Two of these tie a crawler's side frames together and carry the machine on top, so we need 400 a year.

From the machine's centreline, the side frames' flat inboard walls stand at 558.5 mm and the tracks' centre planes at 650 mm. The customer's rails, 80 mm wide, are centred at 300 mm on either side and are welded on at 290 mm above the ground. At least 150 mm must stay free underneath. The rear member also meets an upright plate, 50 mm behind its own centreline, at each end.

The load is 39.2 kN in all. On rough ground one member may carry the whole of it for a moment. It works outdoors, in mud.

With all the load on one member, each rail brings 19.6 kN, and the track's reaction lies 350 mm further out: a moment of 6.86 kN m. Square tube of 100 × 100 × 6 mm in S355, with 12 mm corners, has a section modulus of about 62,300 mm³, so it sees 110 MPa. That leaves room for the stress at the welded rails and for twisting when the two tracks stand at different heights, which a closed section resists well.

The square shape also suits the neighbours. Its flat top is the rails' seat, its upright rear face meets the end plates, and its ends need only a straight saw cut, at 1,116.9 mm. Centred at 240 mm, it leaves 190 mm below.

Both ends are welded shut, so one 6 mm hole in the lower wall lets the hot air out.

The model, in OpenSCAD:

```openscad
// Crossbeam. Y runs along it and Z up; the origin is at its middle, 240 mm above the ground.

$fn = 96;

GAUGE = 1300;
PLATE = 9.53;
INNER = 82;  // half the room between the two walls of one side frame, each PLATE thick
OUTER = INNER + PLATE;
BEAM = 100;
BEAM_WALL = 6;
BEAM_R = 12;
VENT_D = 6;
BEAM_LENGTH = GAUGE - 2 * OUTER;
eps = 0.01;

module rounded_square(size, r) {
    offset(r = r)
        square(size - 2 * r, center = true);
}

module beam() {
    difference() {
        rotate([90, 0, 0])
            linear_extrude(height = BEAM_LENGTH, center = true)
                difference() {
                    rounded_square(BEAM, BEAM_R);
                    rounded_square(BEAM - 2 * BEAM_WALL, BEAM_R - BEAM_WALL);
                }
        translate([0, 0, -BEAM / 2])
            cylinder(d = VENT_D, h = 3 * BEAM_WALL, center = true);  // vents the tube in welding
    }
}

beam();
```
